- Two of these hold the flat top of a cart's ABS covers down to its frame.
- Datum: the middle height of two parallel steel rails, 30 mm high, whose outer faces are 226 mm apart.
- Each rail has an M4 thread at that height, facing outward.
- The cover's underside lies 62.5 mm above the datum. Its outside must stay free of screws.
- The frame is welded, and its width varies by a millimetre or two. Slotted shims are in stock.
- Load: a hand that leans on the cover.
- Dry, indoors. 400 a year.

One bridge over both rails is stiffer than two loose angles, and it sets the cover's height on both sides at once. So this is a U of 2 mm galvanised sheet, open downward, 24 mm wide. Its web is bonded to the cover, which keeps the outside clean.

Inside it measures 230 mm, 4 mm more than the rails. A bracket made to the exact width would jam on a frame that came out wide. With 2 mm a side it always drops over, and shims fill the gap at each screw, so tightening doesn't pull the legs in.

The top of the web is 62.5 mm above the 4.5 mm screw holes, and the legs end 9 mm below them. Both bends have a 2 mm inside radius, so the blank is one laser-cut strip with two folds.

CAD program (CadQuery, mm):

```python
"""Top bracket. Its web is bonded to a cover; its legs are screwed to the rails."""

import cadquery as cq

CLEAR = {2: 2.2, 2.5: 2.7, 3: 3.4, 4: 4.5, 5: 5.5, 6: 6.6, 8: 9}

TOP_Z = 890
WALL = 3.5
HANDLE_Z = 824
POST_Y = 90
TUBE = 30
RAIL = (30, 8)
RAIL_Y = POST_Y + TUBE / 2 + RAIL[1]
SHIM = (16, 2)  # what straddles the welded frame stands 2 mm off each rail; slotted shims, picked to suit, fill the gap at each screw
STRADDLE_Y = RAIL_Y + SHIM[1]
BRACKET_W = 24
BRACKET_T = 2
TOP_REACH = TOP_Z - WALL - HANDLE_Z


def channel(half, top, low, t, width):
    """A U of sheet, open downward, 2 x half wide inside, bent at a radius of one thickness."""
    base = cq.Workplane("XY", origin=(0, 0, low))
    outside = (
        base.box(width, 2 * (half + t), top - low, centered=(True, True, False))
        .edges("|X and >Z")
        .fillet(2 * t)
    )
    inside = (
        base.box(width, 2 * half, top - t - low, centered=(True, True, False))
        .edges("|X and >Z")
        .fillet(t)
    )
    return outside.cut(inside)


reach = TOP_REACH

bracket = channel(STRADDLE_Y, reach, -9, BRACKET_T, BRACKET_W)
bracket = bracket.cut(cq.Workplane("XZ").circle(CLEAR[4] / 2).extrude(120, both=True))

result = bracket
```
